Two rotary oil valves set the resistance of a prosthetic knee. Each needs a closure that lets its stem out to a motor and takes the rotor's thrust. Depths are from the block's underside, on the valve's axis.

1. Block: a mouth of 14.29 mm to 1.6 deep, M14 x 1 thread to 7.5, then a 13 mm bore.
2. Rotor: hardened stem of 4.97 mm, which turns back and forth through 104° and needs a guide.
3. Thrust ball bearing, 5 x 10 x 4, whose lower face must lie 9 mm deep. Thrust up to 480 N.
4. Motor plate: bolted to the underside, with a pocket 15.6 mm across and 2 deep that centres on this part.
5. Oil at 1 to 4 bar must not leak past stem or thread.

It must unscrew for service. 400 a year.

The stem turns directly in this part, so it is phosphor bronze, bored 5.03 mm for 0.03 mm of play all round. No separate bush is needed.

The inner end stands 9 mm deep and carries the bearing. A recess there, 6.74 across and 1.3 deep, holds a 5 x 1 ring on the stem; the bearing closes it, so no inner groove has to be cut. The face left under the bearing is 43 mm², and 480 N gives 11 MPa.

The outer ring, 12 x 1, lies in the thread's relief, in the block's wider mouth. One neck does both jobs and saves length.

A flange of 15.5 x 1.8 mm seats on the block and centres the motor plate. It has two 2 mm spanner holes, 9 apart, between the bore and the ring's neck. Bore, recess, thread, the flange's rim and the 12.94 mm end that fits the block's 13 mm bore come from one chucking, so motor, stem and valve share one axis.

The model, in build123d:

```python
"""Valve gland."""

import math
from typing import NamedTuple
from build123d import *

UP = (0, 0, 1)
SIDES = (1, -1)
POINT = 0.6  # height of a 118 degree drill point over its radius


def sin(angle):
    return math.sin(math.radians(angle))


def tan(angle):
    return math.tan(math.radians(angle))


class Bore(NamedTuple):
    """A hole: drilled to core_d and core_depth, then tapped or reamed to d and depth; mouth is its 90 degree chamfer."""

    kind: str
    at: tuple
    along: tuple
    d: float
    depth: float
    core_d: float
    core_depth: float
    mouth: float = 0
    pitch: float = 0
    flat: bool = False


def drilled(at, along, d, depth, mouth=0, flat=False):
    return Bore("drill", at, along, d, depth, d, depth, mouth, 0, flat)


VALVE_THREAD = 14
CHAMBER_D = 13
VALVE_GLAND_L = 9
VALVE_FLANGE_D = 15.5
VALVE_FLANGE = 1.8
BOSS_SEAL_L = 1.6
VALVE_STEM = 5
SMALL_GROOVE = 1.3


def outline(points, plane=Plane.XY):
    """A flat face through corners (u, v), or (u, v, radius) where a corner is rounded."""
    corners, ends = [Vector(*p[:2]) for p in points], []
    for k, p in enumerate(points):
        here, before, after = corners[k], corners[k - 1], corners[(k + 1) % len(points)]
        if len(p) < 3:
            ends.append((here, None, here))
            continue
        a, b = (before - here).normalized(), (after - here).normalized()
        half = a.get_angle(b) / 2
        ends.append((here + a * p[2] / tan(half), here + (a + b).normalized() * p[2] * (1 / sin(half) - 1), here + b * p[2] / tan(half)))
    edges = []
    for (start, middle, end), following in zip(ends, ends[1:] + ends[:1]):
        if middle is not None:
            edges.append(Edge.make_three_point_arc(start, middle, end))
        if (following[0] - end).length > 1e-5:
            edges.append(Edge.make_line(end, following[0]))
    face = Face(Wire(edges))
    return plane * (face if face.normal_at().Z > 0 else -face)


def half_section(points):
    """The half section (radius, height) of a turned piece."""
    return outline(points, Plane.XZ)


def facing(at, way, across=None):
    return Location(Plane(at, x_dir=across, z_dir=way))


def hole_shape(bore):
    """What the tools of one hole take away."""
    r, core = bore.d / 2, bore.core_d / 2
    points = [(0, -1), (max(r, bore.mouth / 2), -1)]
    if bore.mouth:
        points += [(bore.mouth / 2, 0), (r, bore.mouth / 2 - r)]
    if not bore.depth:
        points += [(0, bore.mouth / 2 - r)]
    else:
        points += [(r, bore.depth)] + ([(core, bore.depth), (core, bore.core_depth)] if core < r else [])
        points += [(0, bore.core_depth + (0 if bore.flat else core * POINT))]
    return facing(bore.at, bore.along) * Solid.revolve(half_section(points), 360, Axis.Z)


def drill(bores):
    for bore in bores:
        add(hole_shape(bore), mode=Mode.SUBTRACT)


def valve_gland_holes():
    return [drilled((4.5 * s, 0, -VALVE_FLANGE), UP, 2, 2) for s in SIDES]


r, thread, flange, bore, top = CHAMBER_D / 2 - 0.03, VALVE_THREAD / 2, VALVE_FLANGE_D / 2, VALVE_STEM / 2 + 0.015, VALVE_GLAND_L
with BuildPart() as gland:
    revolve(half_section([
        (bore, -VALVE_FLANGE), (flange - 0.4, -VALVE_FLANGE), (flange, 0.4 - VALVE_FLANGE), (flange, 0), (thread - 0.7, 0), (thread - 0.7, BOSS_SEAL_L), (thread, BOSS_SEAL_L), (thread, 5.5), (r, 6),
        (r, top - 0.3), (r - 0.3, top), (3.37, top), (3.37, top - SMALL_GROOVE), (bore, top - SMALL_GROOVE),
    ]), Axis.Z)
    drill(valve_gland_holes())

result = gland.part
```
